This disc sits between a drone's motor and its fan, and turns with them at up to 9,500 rpm. Heights are above the motor's top face, in mm.

- Motor: a turning bell 35 across, whose top face is flat to 25 across and slopes down 4 mm from there to its edge; 5 mm shaft; three M3 threads on a 9.5 radius, at 0°, 120° and 240°; six 4 mm air holes on a 12 radius, starting at 30°. The windings need air drawn up through these.
- Fan: a hub 34 across lies on top, and its three screws pass through to the motor.
- Spinner: slips over the rim with a 44.1 bore. Three radial M2.5 screws hold it at height 2.5, at 60°, 180° and 300°.
- Peak torque 0.34 N m, thrust 20 N.
- There must be places for balancing weight, since each rotor is balanced by itself.
- Yearly need: 40.

This disc centres the spinner on the shaft, so bore and rim are turned from 6061-T6: 5.02 mm on the shaft and 44 mm for the spinner. It is 5 mm thick, which leaves 1.25 mm above and below the M2.5 threads in the rim.

The torque is easy: shared by three screws at 9.5 mm, it comes to 12 N each.

The underside does the rest. Over each of the motor's air holes lies a radial slot, 5 mm wide and 3 deep. As it spins it flings air outward and draws more up through the windings. A plain disc would cover most of each hole. Two millimetres of metal remain above the slots.

Three pockets, 4 mm across and 3 deep, lie between the slots on a 17.5 mm radius. They take weighted epoxy for balancing.

CAD program (OpenSCAD, mm):

```openscad
// Backplate. The motor's top face, from which heights are given, is at z = 15.

$fn = 96;
eps = 0.01;

M3_CLEAR = 3.4;
LEAD_IN = 0.3;
CUP_D = 44;
MOTOR_Z = -21;
SPINNER_SCREW_Z = 17.5;
SPOT_R = 23.4;
MOTOR_H = 36;
SHAFT_D = 5;
PROP_Z = MOTOR_Z + MOTOR_H;
PLATE_T = 5;
SHAFT_BORE = SHAFT_D + 0.02;
// slots and pockets under the backplate
BELL_VENTS = 6;
BELL_VENT_R = 12;
AIR_SLOT = [5, 3];
AIR_SLOT_L = 6;
TRIM_POCKET = [4, 3];
TRIM_R = 17.5;
BLADES = 3;
DRIVE_R = 9.5;
HUB_Z = PROP_Z + PLATE_T;

module radial(radius, z, angle) {
    rotate([0, 0, angle]) translate([radius, 0, z]) rotate([0, 90, 0]) children();
}

module polar(radius, count, start = 0) {
    for (k = [0 : count - 1])
        rotate([0, 0, start + k * 360 / count]) translate([radius, 0, 0]) children();
}

// The turned outside of the disc, from its top down.
module puck(top, height) {
    r = CUP_D / 2;
    foot = top - height;
    rotate_extrude($fn = 192)
        polygon([
            [0, top], [r - LEAD_IN, top], [r, top - LEAD_IN],
            [r, foot + LEAD_IN], [r - LEAD_IN, foot], [0, foot]
        ]);
}

module spinner_screws() {
    for (k = [0 : BLADES - 1])
        radial(SPOT_R, SPINNER_SCREW_Z, (k + 0.5) * 360 / BLADES) children();
}

module drive_screws() {
    polar(DRIVE_R, BLADES) children();
}

module bell_vents() {
    polar(BELL_VENT_R, BELL_VENTS, 180 / BELL_VENTS) children();
}

module trim_pockets() {
    polar(TRIM_R, BLADES) children();
}

module air_slot() {
    linear_extrude(AIR_SLOT[1] + eps)
        hull()
            for (x = [0, AIR_SLOT_L])
                translate([x, 0]) circle(d = AIR_SLOT[0]);
}

module plate() {
    difference() {
        puck(HUB_Z, PLATE_T);

        translate([0, 0, PROP_Z - eps]) {
            cylinder(d = SHAFT_BORE, h = PLATE_T + 2 * eps);
            drive_screws() cylinder(d = M3_CLEAR, h = PLATE_T + 2 * eps);

            // a slot over each of the bell's holes flings the air out, and so draws it through the windings
            bell_vents() air_slot();

            // these take weighted epoxy when the rotor is balanced
            trim_pockets() cylinder(d = TRIM_POCKET[0], h = TRIM_POCKET[1] + eps);
        }

        spinner_screws() translate([0, 0, -6]) cylinder(d = 2.5, h = 6);
    }
}

plate();
```
